Front half of a welding robot's forearm; 300 a year. Origin at the wrist centre, x forward along the forearm, y along the J5 axis.

- Rear, x = -544: a tube flange 132 across, with an 88 mm recess and eight M6 on a 114 circle, and a 6 mm dowel on that circle, midway between two of them.
- The tilting body, 78 wide, turns ±137° about J5. Its rear sweeps a radius of 72; in front, its nose ends 80 from J5, and a tool mount 60 across begins at 100.
- J5 reducer: 62 mm body, eight M4 on a 71 circle, flange seated at y = 49.
- Opposite: a 72 mm bearing, 9 wide, centred at y = -45.
- J5 motor: 40 square, lying across at x = -135, from y = -26 to 69, on four M4 standoffs.
- Four 6 mm cables come up the inside and reach the right cheek.
- Covers close both sides at y = ±66, six M4 each.
- Under the right cover: a holder for the motors' plugs on two M4, an earth lug on one M4, and a hole for the 4 mm pin that sets J5 at zero.
- On top: the torch hose's stay, on two M5 over the left cheek, and two pads on the neck for the user's fittings, two M6 each.

Bending at the rear flange reaches 170 N m, twist 98 N m. Every kilogram here loads the shoulder. Spatter, dust, drips.

A hollow neck that opens into a fork suits a cored sand casting, and A356 keeps it light. At this volume a pattern pays and a steel die does not.

The neck is about 94 mm across with walls near 6.5. At 170 N m that gives less than 5 MPa, so stiffness and sound casting set the wall, not strength. Toward the wrist it flares to take the motor, which enters through a window in the left cheek. A window in the right cheek lets the cables out.

The fork is 82 wide, 2 mm clear of the tilting body on each side. Its floor lies 92 behind J5, 20 mm beyond the sweep of the body's rear. Above and below it curves back to 112, since nose and tool mount swing in there at 137°. The mount clears these two lips by about 3 mm. Lips at 108.6 would leave it only 0.9 mm, and a sand-cast edge can be off by as much. In each cheek a pocket goes down to an 8 mm floor, where reducer and bearing are seated in bores on one axis. The bearing slides in its bore, so only the reducer sets the body sideways.

The covers' faces are milled flat round the pockets.

CAD program (CadQuery, mm):

```python
"""Wrist housing."""

import math
import cadquery as cq

FORE_L = 1065
PITCH = {4: 0.7, 5: 0.8, 6: 1}
TAP_DRILL = {4: 3.3, 5: 4.2, 6: 5}
CLEAR = {6: 6.6}
STOCK = 3  # machining allowance on castings
LEAD_IN = 0.6  # chamfer of seats and spigots
MILLED_PLAY = 0.14
MIDDLE = [(0, 0)]


def top(z, x=0, y=0):
    return cq.Plane((x, y, z), (1, 0, 0), (0, 0, 1))


def right(y, x=0, z=0):
    """A face that looks to the robot's right, -y."""
    return cq.Plane((x, y, z), (1, 0, 0), (0, -1, 0))


def left(y, x=0, z=0):
    return cq.Plane((x, y, z), (1, 0, 0), (0, 1, 0))


def front(x, y=0, z=0):
    return cq.Plane((x, y, z), (0, 1, 0), (1, 0, 0))


def back(x, y=0, z=0):
    return cq.Plane((x, y, z), (0, 1, 0), (-1, 0, 0))


def polar(r, angle):
    return r * math.cos(math.radians(angle)), r * math.sin(math.radians(angle))


def circle_of(pcd, count, start=0):
    return [polar(pcd / 2, start + 360 * k / count) for k in range(count)]


def turned(points, face):
    """Revolves corners (r, z) about a face's z."""
    plane = cq.Plane(face.origin, face.xDir, face.yDir * -1)
    return cq.Workplane(plane).polyline(points).close().revolve(360, (0, 0, 0), (0, 1, 0))


def drilled(face, spots, d, depth):
    """Like holes in one face, whose z points out of the metal."""
    return cq.Workplane(face).pushPoints(spots).circle(d / 2).extrude(-depth)


def tapped(face, spots, m, depth, through=False):
    """Through holes run out 1 past their depth."""
    if through:
        return drilled(face, spots, m, depth + 1)
    return drilled(face, spots, m, depth).union(drilled(face, spots, TAP_DRILL[m], depth + 2 * PITCH[m]))


def seat(face, d, depth):
    """A close bore with a lead-in."""
    r = d / 2
    return turned([(0, 0), (r + LEAD_IN, 0), (r, -LEAD_IN), (r, -depth), (0, -depth)], face)


def section(x, high, y0, y1, n, draft=1.5):
    """The outline across x: y0 to y1 wide, +-high. n: 2 an ellipse, 5 nearly square. Both halves lean in from the parting at y = 0."""
    edges, slope = [], math.tan(math.radians(draft))
    for wide in (y1, y0):
        lean = min(slope * abs(wide), 0.6 * high)
        turns = [k * math.pi / 400 for k in range(401)]
        rise = [abs(math.sin(t)) ** (2 / n) if 0 < k < 400 else 0 for k, t in enumerate(turns)]
        fine = [
            cq.Vector(x, wide * r, (high - lean * r) * math.copysign(abs(math.cos(t)) ** (2 / n), math.cos(t)))
            for t, r in zip(turns, rise)
        ]
        run = [0]
        for a, b in zip(fine, fine[1:]):
            run.append(run[-1] + (b - a).Length)
        points, i = [fine[0]], 0
        for k in range(1, 12):
            s = run[-1] * k / 12
            while run[i + 1] <= s:
                i += 1
            points.append(fine[i] + (fine[i + 1] - fine[i]) * ((s - run[i]) / (run[i + 1] - run[i])))
        points.append(fine[-1])
        ways = [cq.Vector(0, way * wide, -lean).normalized() * (run[-1] / 12) for way in (1, -1)]
        edges.append(cq.Edge.makeSpline(points, tangents=ways, parameters=[float(k) for k in range(13)], scale=False))
    return cq.Wire.assembleEdges(edges)


def flowing(rows, count=20):
    """A smooth solid through rows (x, high, y0, y1, n), lofted at even steps on curves that never overshoot them."""
    steps = [b[0] - a[0] for a, b in zip(rows, rows[1:])]
    rates = [[(v - u) / h for u, v in zip(a, b)] for a, b, h in zip(rows, rows[1:], steps)]
    slopes = [
        rates[0],
        *([2 * p * q / (p + q) if p * q > 0 else 0 for p, q in zip(a, b)] for a, b in zip(rates, rates[1:])),
        rates[-1],
    ]
    wires = []
    for i in range(count):
        s, k = i * sum(steps) / (count - 1), 0
        while k < len(steps) - 1 and s > steps[k]:
            s, k = s - steps[k], k + 1
        t, h = s / steps[k], steps[k]
        wires.append(section(*[
            (1 + 2 * t) * (1 - t) ** 2 * a + t * (1 - t) ** 2 * h * p + t * t * (3 - 2 * t) * b + t * t * (t - 1) * h * q
            for a, b, p, q in zip(rows[k], rows[k + 1], slopes[k], slopes[k + 1])
        ]))
    return cq.Workplane(obj=cq.Solid.makeLoft(wires))


J5_BODY_D, J5_SPOTS, J5_M = 62, circle_of(71, 8, 22.5), 4
BELT_C = 134.66

TUBE_X, TUBE_L = 214, 307
MID_FLANGE_D = 132
MID_PILOT = 88
PILOT_L = 4
MID_SPOTS = circle_of(114, 8)
MID_DOWEL = [polar(57, 22.5)]
WRIST_BACK, WRIST_FLANGE_T = TUBE_X + TUBE_L - FORE_L, 12
WRIST_R, CHEEK_IN, CHEEK_FLOOR, CHEEK_OUT = 59, 41, 49, 66
WRIST_ROWS = [
    (WRIST_BACK + 4, 46.5, -46, 46, 2),
    (-400, 47, -46.5, 46.5, 2),
    (-305, 47.5, -47.5, 47.5, 2),
    (-250, 50, -57, 57, 2.4),
    (-190, 56, -76, 76, 3.8),
    (-130, WRIST_R, -88, 88, 5),
    (-70, WRIST_R, -90, 90, 5),
    (WRIST_R + 10, WRIST_R, -90, 90, 5),
]
WRIST_ROOM_ROWS = [
    (WRIST_BACK - 12, 38, -38, 38, 2),
    (-420, 40, -40, 40, 2),
    (-305, 41, -41, 41, 2),
    (-250, 43, -49, 49, 2.3),
    (-205, 47, -54, 54, 3),
    (-170, 48, -41, 41, 3.5),
    (-118, 49, -40, 40, 4),
]
SLOT_X, SLOT_LIP = -92, -112  # bottom of the fork: on the axis, and at top and bottom, where the tool mount swings in
LID_R, LID_BACK_R, LID_BACK_X, LID_RIM = 56, 51, -130, 11  # outline of the covers
LID_SPOTS = [polar(50.5, 40), polar(50.5, -40), (-62, 48), (-62, -48), (LID_BACK_X - 32, 32), (LID_BACK_X - 32, -32)]
WRIST_NECK_D = 102
J5_FACE, BEARING_FACE = left(CHEEK_FLOOR), right(-CHEEK_FLOOR)
CHEEK_T = CHEEK_FLOOR - CHEEK_IN
WRIST_BEARING_D = 72
HOLDER_FACE, HOLDER_SPOTS = right(-CHEEK_FLOOR, -97), [(24, 20), (24, -20)]  # the motors of J5 and J6 are plugged in here, under the cover
J5_ZERO_X = 50.5
J5_MOTOR_FACE, PLATE_SPOTS = left(CHEEK_FLOOR, -BELT_C), [(10, 31), (10, -31), (30, 31), (30, -31)]
MOTOR_WINDOW = [(29.5, 25), (-26, 25), (-33.5, 9), (-33.5, -9), (-26, -25), (29.5, -25)]  # for the J5 motor, and for the leads of both motors
STAY_FACE, STAY_SPOTS = top(53, -144, 45), [(-19, 0), (-5, 0)]  # for the torch hose's stay: over the left cheek, so that the torch swings past it
STAY_FLAT = (78, 20)
PAD_XS, PAD_Z, PAD_RADII = (-438, -367), 55, (12, 36)  # two pads on the neck for the user's fittings


def lid_outline(face, inset=0):
    """The covers' outline, x along the forearm."""
    r, tip_r = LID_R - inset, LID_BACK_R - inset
    sine = (r - tip_r) / -LID_BACK_X
    cosine = math.sqrt(1 - sine**2)
    return (
        cq.Workplane(face)
        .moveTo(-sine * r, -cosine * r)
        .threePointArc((r, 0), (-sine * r, cosine * r))
        .lineTo(LID_BACK_X - sine * tip_r, cosine * tip_r)
        .threePointArc((LID_BACK_X - tip_r, 0), (LID_BACK_X - sine * tip_r, -cosine * tip_r))
        .close()
    )


def wrist_body():
    """The outside, before the fork is cored: flange, neck and flare, with a pocket in each cheek."""
    flange = MID_FLANGE_D / 2 + 2
    envelope = cq.Workplane("XY", origin=(-300, 0, 0)).box(600, 200, 200)
    r = WRIST_R - 1.5
    for way in (-1, 1):
        envelope = envelope.union(cq.Workplane(obj=cq.Solid.makeCone(
            r + 80 * math.tan(math.radians(1.5)), r, 80, cq.Vector(0, 0, 0), cq.Vector(0, way, 0)
        )))
    body = (
        flowing(WRIST_ROWS, 32)
        .intersect(cq.Workplane("XY").box(1200, 2 * CHEEK_OUT, 200))
        .intersect(envelope)
        .union(turned([
            (0, -7.5), (35, -7.5), (flange, -1.6), (flange, WRIST_FLANGE_T + 1.5),
            (53, WRIST_FLANGE_T + 3), (44, WRIST_FLANGE_T + 12), (0, WRIST_FLANGE_T + 12),
        ], front(WRIST_BACK)))
    )
    for side, way in ((right, -1), (left, 1)):
        rims = [
            lid_outline(side(way * y), LID_RIM + g).val()
            for y, g in ((CHEEK_FLOOR + 2, 0.4), (CHEEK_OUT + STOCK + 1, -0.4))
        ]
        body = body.cut(cq.Workplane(obj=cq.Solid.makeLoft(rims, True)))
    for x in PAD_XS:
        body = body.union(cq.Workplane(top(PAD_Z, x)).ellipse(*PAD_RADII).extrude(-30))
    return body


def wrist_rooms():
    """The cored neck and motor room with a window into each cheek, and the fork's slot."""
    room_end = (
        cq.Workplane(right(32))
        .polyline([(-122, -42), (SLOT_X - 18, -42), (SLOT_X - 9, -16), (SLOT_X - 9, 16), (SLOT_X - 18, 42), (-122, 42)])
        .close()
        .extrude(64)
        .edges("|Y").edges(">>X[1]").fillet(3)
        .edges("|Y").edges(">X").fillet(30)
    )
    lead_room = (
        cq.Workplane("XY", origin=(LID_BACK_X - 65, 0, 0))
        .box(36, 2 * CHEEK_OUT - 16, 56)
        .edges("|Y").fillet(14)
    )
    window = (
        cq.Workplane(right(CHEEK_FLOOR + 4, -BELT_C))
        .polyline(MOTOR_WINDOW)
        .close()
        .extrude(2 * CHEEK_FLOOR + 8)
        .edges("|Y").fillet(8)
    )
    neck = flowing(WRIST_ROOM_ROWS, 24).union(room_end).union(lead_room).union(window)
    slot = (
        cq.Workplane(right(CHEEK_IN))
        .moveTo(SLOT_LIP - 6, WRIST_R + 8)
        .threePointArc((SLOT_X, 0), (SLOT_LIP - 6, -WRIST_R - 8))
        .lineTo(WRIST_R + 8, -WRIST_R - 8)
        .lineTo(WRIST_R + 8, WRIST_R + 8)
        .close()
        .extrude(2 * CHEEK_IN)
        .edges("%CIRCLE").fillet(5)
    )
    return neck, slot


flange, pilot, c = MID_FLANGE_D / 2, (MID_PILOT - MILLED_PLAY) / 2, LEAD_IN
neck, slot = wrist_rooms()
wrist = wrist_body().cut(neck).cut(slot)
wrist = wrist.cut(turned([
    (0, -PILOT_L), (pilot - c, -PILOT_L), (pilot, c - PILOT_L), (pilot, 0), (flange, 0), (flange, WRIST_FLANGE_T),
    (WRIST_NECK_D / 2, WRIST_FLANGE_T), (WRIST_NECK_D / 2, 18), (90, 18), (90, -20), (0, -20),
], front(WRIST_BACK)))
for side, way in ((right, -1), (left, 1)):
    wrist = wrist.cut(lid_outline(side(way * CHEEK_FLOOR), LID_RIM + 1).extrude(4))
wrist = wrist.cut(cq.Workplane(STAY_FACE).slot2D(*STAY_FLAT).extrude(WRIST_R))

holes = [
    tapped(right(-CHEEK_OUT), LID_SPOTS, 4, 10),
    tapped(left(CHEEK_OUT), LID_SPOTS, 4, 10),
    drilled(back(WRIST_BACK), MID_SPOTS, CLEAR[6], WRIST_FLANGE_T + 1),
    drilled(back(WRIST_BACK), [(x, -y) for x, y in MID_DOWEL], 6.2, WRIST_FLANGE_T + 1),
    seat(J5_FACE, J5_BODY_D, CHEEK_T + 1),
    tapped(J5_FACE, J5_SPOTS, J5_M, CHEEK_T, True),
    seat(BEARING_FACE, WRIST_BEARING_D, CHEEK_T + 1),  # the outer ring floats in it; the J5 reducer alone sets the body sideways
    drilled(right(-CHEEK_OUT), [(J5_ZERO_X, 0)], 4, CHEEK_OUT - CHEEK_IN + 1),  # a setting pin enters it when the axis stands at its zero
    tapped(HOLDER_FACE, HOLDER_SPOTS, 4, CHEEK_T, True),
    tapped(right(-CHEEK_FLOOR, -124, -31), MIDDLE, 4, 8),  # earth; its face stays bare
    tapped(J5_MOTOR_FACE, PLATE_SPOTS, 4, 8),
    tapped(STAY_FACE, STAY_SPOTS, 5, 13),
    *[tapped(top(PAD_Z, x), [(0, 23), (0, -23)], 6, 10) for x in PAD_XS],
]
for tool in holes:
    wrist = wrist.cut(tool)

result = wrist
```
